Each arm of a spraying drone ends in a green lamp that helps the pilot see the machine from a distance. This is the cover that closes the arm's end and lets the light out. Measure from the end face of the arm's housing, along its axis.

- Housing: round, 40 mm outside, with a 33 mm bore open to the end.
- A slit 1.5 mm wide runs along the bottom of the bore, through the housing's wall and out at the end face. It drains the housing and must stay open behind the cover.
- Part of the housing overhangs the first 3 mm outside the face, 19 mm above the axis.
- A round lamp board, 28 mm across and 1.6 mm thick with green LEDs, must be carried inside the bore, within 6 mm of the face.
- Light must leave forward and to all sides.
- It takes knocks when arms are handled, plus sun, rain and spray drift, and must keep water out of the housing.
- We need 400 a year, all alike in colour; only a small, simple tool can be paid for.

Light to all sides calls for a dome, so the cover is a 33 mm cylinder closed by a half ball, 23 mm long. The dome's wall is about 3 mm throughout, for knocks and for even cooling in the mould. Polycarbonate is tough, and tinted green it gives every lamp the same colour. It must be a translucent grade, which scatters the light: the board's face lies 4.4 mm inside the metal bore, so direct light from its middle gets no further than about 75° off the axis. The grade must also be UV-stabilised, as plain polycarbonate yellows and turns brittle in the sun. Its resistance to the farm's chemicals is to be tested.

A spigot 32.7 mm across enters the bore by 6 mm and is bonded there. Along these 6 mm the adhesive also fills the slit where it meets the spigot, so that the joint is closed all round; behind them the slit stays open as the drain. A 2 mm rim stops it on the end face and covers the joint. The rim is 36.4 mm across, smaller than the housing, so that it passes 0.8 mm under the overhang.

The board drops into the spigot from behind and rests on a small ledge, its back flush with the spigot's end.

Nothing is undercut and the straight walls have draft, so a two-part tool opened along the axis is enough. It parts at the rim, away from the visible dome.

CAD program (FreeCAD, mm):

```python
"""Lamp lens."""

import math

import FreeCAD as App
import Part
from FreeCAD import Vector

BARREL_CORE = 33
TUB_FROM = 19
LENS_D, LENS_L, LENS_WALL, LENS_RIM, LENS_SPIGOT = 33, 23, 3, 2, 6
LAMP_BOARD_D, BOARD_T = 28, 1.6


def dome(outline, radius, top):
    """A round body: its outline from the axis outward and up, closed by a half ball."""
    points = [(0, top), *outline, (radius, top - radius)]
    sides = Part.makePolygon([Vector(x, 0, z) for x, z in points])
    middle = radius * math.sqrt(0.5)
    arc = Part.Arc(
        Vector(radius, 0, top - radius),
        Vector(middle, 0, top - radius + middle),
        Vector(0, 0, top),
    )
    profile = Part.Face(Part.Wire(sides.Edges + [arc.toShape()]))
    return profile.revolve(Vector(0, 0, 0), Vector(0, 0, 1), 360)


def lens_room():
    seat, ledge = LAMP_BOARD_D / 2 + 0.1, BOARD_T - LENS_SPIGOT
    return dome([(0, -LENS_SPIGOT), (seat + 0.05, -LENS_SPIGOT), (seat, ledge), (seat - 0.6, ledge)], seat - 0.8, LENS_L - LENS_WALL)


def lens_skin():
    spigot, rim, r = BARREL_CORE / 2 - 0.15, TUB_FROM - 0.8, LENS_D / 2
    return dome([(0, -LENS_SPIGOT), (spigot - 0.1, -LENS_SPIGOT), (spigot, 0), (rim - 0.1, 0), (rim, LENS_RIM), (r + 0.1, LENS_RIM)], r, LENS_L)


result = lens_skin().cut(lens_room())
Part.show(result)
```
